A T5 toothed belt, 10 mm wide, turns each brush half of a hull-cleaning robot at about 295 rpm from a 16-tooth wheel that runs at 220 rpm; a gear on that wheel, 1 mm beyond the belt's edge, keeps the belt from running outward. The part wanted here takes that drive into the brush's square tube, 16 mm outside with a 1 mm wall, and carries this end of the brush on a fixed 8 mm stainless axle. From the tube's end, the middle of the belt lies 24 mm outward and a fixed stop 33 mm outward, and a moving track passes 13.9 mm below the axis. A jammed brush means 1.2 N m; everything runs in sea water and sand without grease, the brush must come apart by hand, and 1,000 are needed a year.

From 220 to 295 rpm takes 12 teeth against 16. A wheel that small has 18.3 mm tips, and between its tooth roots and the bore 3.6 mm of plastic remains at the flange and 3.3 mm at the outer end.

Moulded acetal makes teeth, bearing and square drive in one piece, and it runs on the wet axle without a bush. The 8.2 mm bore is cored from both ends and is tightest near the teeth.

A 14 mm long spigot enters the tube. Its four flats are 14.08 mm apart at the root, for a 14 mm bore, so it pushes in by hand, holds by friction and turns the tube by its shape. Between the flats it is round and stays clear of the tube's corners.

The toothed rim starts 18 mm from the tube and ends 0.3 mm short of the stop. One 21 mm flange keeps the belt from running inward and passes 3.4 mm above the track. The mould parts at that flange.

The model, in CadQuery:

```python
"""Brush pulley."""

import math
import cadquery as cq

DRAFT = 0.6
SLOPE = math.tan(math.radians(DRAFT))
T5 = (5, 0.42, 0.55, 1.2, 2.65, 1.8)  # T5 teeth to ISO 17396
BRUSH_TEETH = 12
GEAR_X = 190
IDLER_X = 178
BRUSH_BELT_X = (IDLER_X + GEAR_X) / 2
SQUARE, SQUARE_WALL, SQUARE_X, SQUARE_LONG = 16, 1, 4, 156
PLUG_LONG = 14
BRUSH_AXLE_D = 8
BOSS_X = 193


def radial(r, angle):
    return r * math.cos(math.radians(angle)), r * math.sin(math.radians(angle))


def turned(*profile):
    """A body of revolution about z, from (radius, z) corners."""
    return cq.Workplane("XZ").polyline(profile).close().revolve(360, (0, 0), (0, 1))


def post(d, root, tip):
    """A drafted boss or core pin along z: d across at its tip, wider at its root."""
    return turned((0, root), (d / 2 + abs(tip - root) * SLOPE, root), (d / 2, tip), (0, tip))


def pad(long, wide, root, tip):
    """A drafted block along z: long x wide at its root, smaller at its tip."""
    less = abs(tip - root) * SLOPE
    return (
        cq.Workplane("XY")
        .workplane(offset=root)
        .rect(long, wide)
        .workplane(offset=tip - root)
        .rect(long - 2 * less, wide - 2 * less)
        .loft(ruled=True)
    )


def pitch_r(form, teeth):
    return form[0] * teeth / (2 * math.pi)


def toothed(form, teeth, root, tip, belt=0):
    """A drafted pulley rim for that belt, with a groove on +x. It has its ISO 17396 diameter at the distance `belt` from its root."""
    _, land, _, high, wide, narrow = form
    rim = cq.Workplane("XY")
    for step, thin in ((root, -belt * SLOPE), (tip - root, (abs(tip - root) - belt) * SLOPE)):
        outer = pitch_r(form, teeth) - land - thin
        inner = outer - high - 0.2
        mouth, floor = math.degrees((wide / 2 + 0.25 + thin) / outer), math.degrees((narrow / 2 + 0.1 + thin) / inner)
        rim = rim.workplane(offset=step).moveTo(*radial(outer, -mouth))
        for k in range(teeth):
            a, b = 360 * k / teeth, 360 * (k + 1) / teeth
            rim = (
                rim.lineTo(*radial(inner, a - floor))
                .lineTo(*radial(inner, a + floor))
                .lineTo(*radial(outer, a + mouth))
                .threePointArc(radial(outer, (a + b) / 2), radial(outer, b - mouth))
            )
        rim = rim.close()
    return rim.loft(ruled=True)


SQUARE_END = SQUARE_X + SQUARE_LONG


def plug(root, tip):
    """A spigot with four flats that is pushed into the brush's square tube."""
    flats = SQUARE - 2 * SQUARE_WALL + 0.08
    return post(SQUARE - 0.4, root, tip).intersect(pad(flats, flats, root, tip))


teeth, end = IDLER_X - SQUARE_END, BOSS_X - 0.3 - SQUARE_END
pulley = (
    plug(0, -PLUG_LONG)
    .union(post(SQUARE, teeth - 2.5, 0))
    .union(post(21, teeth, teeth - 2.5))
    .union(toothed(T5, BRUSH_TEETH, teeth, end, BRUSH_BELT_X - IDLER_X))
)
for z in (-PLUG_LONG, end):
    pulley = pulley.cut(post(BRUSH_AXLE_D + 0.2, z, teeth))

result = pulley
```
